In a laser scanner, a stepper motor with a lead screw moves the optics bridge line by line. The motor hangs below the stage's base plate, and this part holds it there.
- Datum: the screw's axis and the motor's front face, square to it.
- Motor: 42.3 mm square, with a 22 mm centring boss 2 mm high and four M3 threads, 4.5 mm deep, on a 31 mm square.
- Base plate: 10 mm thick, underside 28 mm above the axis. It has two 5.5 mm holes, 7 mm either side of the axis and 6 mm in front of the datum face.
- At the end of its travel the screw's nut, 12.7 mm across, comes within 18 mm of the datum face.
- Thrust: 10 N in use. If the bridge jams, 0.45 N m on a 2 mm lead gives at most 2π × 0.45/0.002 = 1,400 N.
- Dry and dark, at up to 37 °C; 250 a year.

The mount sets the screw's height and squareness and takes its thrust, so it is one solid block, 46 x 51 x 12 mm, milled from aluminium and anodised black.

A 22.1 mm bore centres the motor on its boss. Four 3.4 mm holes take M3 x 16 screws, which reach 4 mm into the motor's 4.5 mm threads. The 12 mm thickness leaves 6 mm to the nut at the end of its travel.

Two M5 threads in the top edge, 12 mm deep, meet the plate's holes, so the mount is screwed down from above. They lie in the middle of the thickness with 3.5 mm of metal on each side.

A jam is the worst load. At the top edge, less the two threads, 1,400 × 28/(36 × 12²/6) = 45 MPa, far below the alloy's yield of about 240 MPa. The block then pries on its edge, 6 mm from the screws: 1,400 × 28/(2 × 6) = 3,300 N each, which an M5 of class 8.8 holds.

CAD program (build123d, mm):

```python
"""Motor mount. The screw's axis is z and the motor's front face lies on z = 0, with the block at -z; y points up, so the top edge faces BACK."""

from dataclasses import dataclass
from build123d import *

UP = (0, 0, 1)
BACK = (0, 1, 0)
BELOW = (Align.CENTER, Align.CENTER, Align.MAX)
CUT = Mode.SUBTRACT
PITCH = {2: 0.4, 3: 0.5, 4: 0.7, 5: 0.8, 8: 1.25, 12: 1}  # metric coarse threads, and the fine M12 x 1
CLEAR = {2: 2.4, 3: 3.4, 4: 4.5, 5: 5.5, 8: 9}  # their clearance holes


def grid(xs, ys, z=0):
    return [(x, y, z) for x in xs for y in ys]


def about(middle, half):
    return middle - half, middle + half


def square(pitch, z=0):
    return grid(about(0, pitch / 2), about(0, pitch / 2), z)


def facing(points, way=UP, lift=0):
    return [Plane(p, z_dir=way).offset(lift).location for p in points]


def slab(xs, ys, zs, mode=Mode.ADD):
    """A box between the given faces."""
    with Locations((min(xs), min(ys), min(zs))):
        Box(*[max(span) - min(span) for span in (xs, ys, zs)], align=Align.MIN, mode=mode)


@dataclass
class Holes:
    """Like holes: their mouths, diameter and depth, and the way that their face looks."""

    mouths: list
    d: float
    depth: float
    up: tuple = UP
    kind: str = "drill"  # drill, ream, tap, blind ream or blind tap
    sink: float = 0  # countersink's diameter
    bore: tuple = ()  # counterbore's diameter and depth

    def places(self, lift=0):
        """Where screws seat, over a piece of the given thickness."""
        return facing(self.mouths, self.up, lift - (self.bore[1] if self.bore else 0))

    def backs(self):
        """Where screws seat that come from the far side."""
        return facing(self.mouths, -Vector(self.up), self.depth)

    def cut(self):
        with Locations(*facing(self.mouths, self.up)):
            Cylinder(self.d / 2, self.depth, align=BELOW, mode=CUT)
            if self.kind == "blind tap":
                Cylinder((self.d - PITCH[self.d]) / 2, self.depth + 2 * PITCH[self.d], align=BELOW, mode=CUT)
            if self.sink:
                Cone(self.d / 2, self.sink / 2, (self.sink - self.d) / 2, align=BELOW, mode=CUT)
            if self.bore:
                Cylinder(self.bore[0] / 2, self.bore[1], align=BELOW, mode=CUT)


SCREW_DROP = 28
MOUNT_W = 46
MOUNT_T = 12
MOUNT_SCREW = 7
NEMA17_HOLES = 31
NEMA17_PILOT = 22
MOUNT_TAPS = Holes(grid(about(0, MOUNT_SCREW), (SCREW_DROP,), -MOUNT_T / 2), 5, 12, BACK, "blind tap")
MOTOR_MOUNT_HOLES = dict(pilot=Holes([(0, 0, 0)], NEMA17_PILOT + 0.1, MOUNT_T), motor=Holes(square(NEMA17_HOLES), CLEAR[3], MOUNT_T), feet=MOUNT_TAPS)
xs = about(0, MOUNT_W / 2)
ys = (-MOUNT_W / 2, SCREW_DROP)
zs = (-MOUNT_T, 0)
table = MOTOR_MOUNT_HOLES

with BuildPart() as block:
    slab(xs, ys, zs)
    for holes in table.values():
        holes.cut()

result = block.part
```
